The belly cover under a drone's nose is held by two screws at its rear; its front end needs a catch that works without a tool. The cover is offered up 6 mm too far forward and then slid aft. The catch grips a fixed ledge, 3 mm thick. From the ledge's front edge and underside, the cover's inner skin on the centre line lies about 8 below at 5 ahead, and about 20 below at 15 behind. A sensor stands on the ledge from 9 behind the edge. Weight and airflow pull the cover's front down with up to 20 N. One per aircraft, 100 a year.

The slide of 6 mm sets the reach: the lip goes 5 mm over the ledge, so it clears the edge by 1 mm when the cover is forward, and it stays 4 short of the sensor. It runs 0.3 above the ledge, and its tip is bevelled underneath so that it finds its way on.

The lip is 3 mm thick and 16 wide. With 20 N acting 3 mm from the stem it sees 60 N mm / 24 mm³, or 2.5 MPa, which is little for PA12. The stem is 4.5 thick and passes 0.5 in front of the ledge.

Below, a foot 20 mm long follows the skin's slope, less 0.2 for glue, and ends 0.5 under the ledge. Powder printing gives that curved face without a tool, and bonding leaves the outside of the cover unbroken.

CAD program (CadQuery, mm):

```python
"""Chin hook. It holds up the front of the chin cover, and goes over the sill as the cover slides aft.

Drawn in the aircraft's place, y aft and z up: the sill is the fixed ledge, with its front edge at y = -520 and its underside at z = 228."""

import math
import cadquery as cq

BELLY, KEEL = 170, 3  # the belly rises 3 degrees from its keel, as draft
POD = [(-556, 7, 257, 264, 4, 250), (-547, 27, 255, 282, 17, 236), (-517, 57, 253, 314, 39, 213), (-460, 92, 252, 357, 67, 186),
       (-380, 113, 250, 389, 88, 168), (-300, 120, 248, 402, 93, 165), (-215, 116, 246, 394, 88, BELLY), (-100, 111, 242, 372, 81, BELLY),
       (20, 108, 240, 352, 79, BELLY), (165, 106, 238, 338, 80, BELLY), (300, 102, 238, 328, 83, BELLY), (415, 90, 238, 310, 77, BELLY),
       (490, 74, 239, 291, 60, 178), (566, 45, 241, 277, 28, 203)]
CHIN_Z = 228
CHIN_SILL_Y, CHIN_HOOK, HOOK_FOOT = -520, (16, 4.5, 5), 20  # the hook over the sill's front edge: width, thickness, reach
POD_WALL = 1.6
FLANGE = 3
SEAM = 0.5
SLIDE = 0.3
BOND = 0.2
DEADRISE = math.tan(math.radians(KEEL))


def between(rows, count):
    """Rows at even steps on curves that pass through the given ones and never overshoot them."""
    steps = [math.hypot(b[0] - a[0], max(abs(v - u) for u, v in zip(a[1:], b[1:]))) for a, b in zip(rows, rows[1:])]
    rates = [[(v - u) / h for u, v in zip(a, b)] for a, b, h in zip(rows, rows[1:], steps)]
    slopes = [rates[0], *([2 * p * q / (p + q) if p * q > 0 else 0 for p, q in zip(a, b)] for a, b in zip(rates, rates[1:])), rates[-1]]
    out = []
    for i in range(count):
        s, k = i * sum(steps) / (count - 1), 0
        while k < len(steps) - 1 and s > steps[k]:
            s, k = s - steps[k], k + 1
        t, h = s / steps[k], steps[k]
        out.append([(1 + 2 * t) * (1 - t) ** 2 * a + t * (1 - t) ** 2 * h * p + t * t * (3 - 2 * t) * b + t * t * (t - 1) * h * q
                    for a, b, p, q in zip(rows[k], rows[k + 1], slopes[k], slopes[k + 1])])
    return out


def slope(rows, k, column):
    a, b = rows[max(k - 1, 0)], rows[min(k + 1, len(rows) - 1)]
    return (b[column] - a[column]) / (b[0] - a[0])


def leaning(rows, k, column):
    """How much wider a wall is across the rows than square to itself, where that column slopes."""
    return math.hypot(1, slope(rows, k, column))


def pod_rows(wall, count):
    rows = between(POD, count)
    inset = []
    for k, row in enumerate(rows):
        shift = wall * slope(rows, k, 1) / leaning(rows, k, 1)
        inset.append([row[0] + shift, *(row[c] + shift * slope(rows, k, c) + way * wall * leaning(rows, k, c) for c, way in enumerate((-1.05, 0, -1, -0.7, 1), 1))])
    return inset


def pod_edges(y, w, chine, top, b, belly):
    """A domed back from chine to chine, sloping sides, round bilges and a nearly flat belly."""
    h, at = top - chine, lambda x, z: cq.Vector(x, y, z)
    dome = [(w, 0), (0.97 * w, 0.44 * h), (0.62 * w, 1.38 * h)]
    back = cq.Edge.makeBezier([*[at(x, chine + z) for x, z in dome], *[at(-x, chine + z) for x, z in dome[::-1]]])
    keel, bilge = at(0, belly), belly + b * DEADRISE
    left, right = ([at(s * w, chine), at(s * b, bilge) * 0.78 + at(s * w, chine) * 0.22, at(s * b, bilge), at(s * b, bilge) * 0.8 + keel * 0.2] for s in (1, -1))
    return [back, cq.Edge.makeLine(*right[:2]), cq.Edge.makeBezier(right[1:]), cq.Edge.makeLine(right[3], keel),
            cq.Edge.makeLine(keel, left[3]), cq.Edge.makeBezier(left[:0:-1]), cq.Edge.makeLine(left[1], left[0])]


def pod(wall=0):
    """The pod, or the room that a wall of that thickness leaves in it."""
    return cq.Solid.makeLoft([cq.Wire.assembleEdges(pod_edges(*row)) for row in pod_rows(wall, 40)])


def fitted(features):
    """Features trimmed to the inside of the pod, less the glue line."""
    return features.intersect(cq.Workplane(obj=pod(POD_WALL + BOND)))


(width, thick, reach), back, ledge = CHIN_HOOK, CHIN_SILL_Y - SEAM, CHIN_Z + FLANGE + SLIDE
hook = (
    cq.Workplane("YZ")
    .polyline([(back - thick, 0), (back - thick + HOOK_FOOT, 0), (back - thick + HOOK_FOOT, CHIN_Z - SEAM), (back, CHIN_Z - SEAM), (back, ledge),
               (CHIN_SILL_Y + reach - 2, ledge), (CHIN_SILL_Y + reach, ledge + 1), (CHIN_SILL_Y + reach, ledge + FLANGE), (back - thick, ledge + FLANGE)])
    .close()
    .extrude(width / 2, both=True)
)

result = fitted(hook)
```
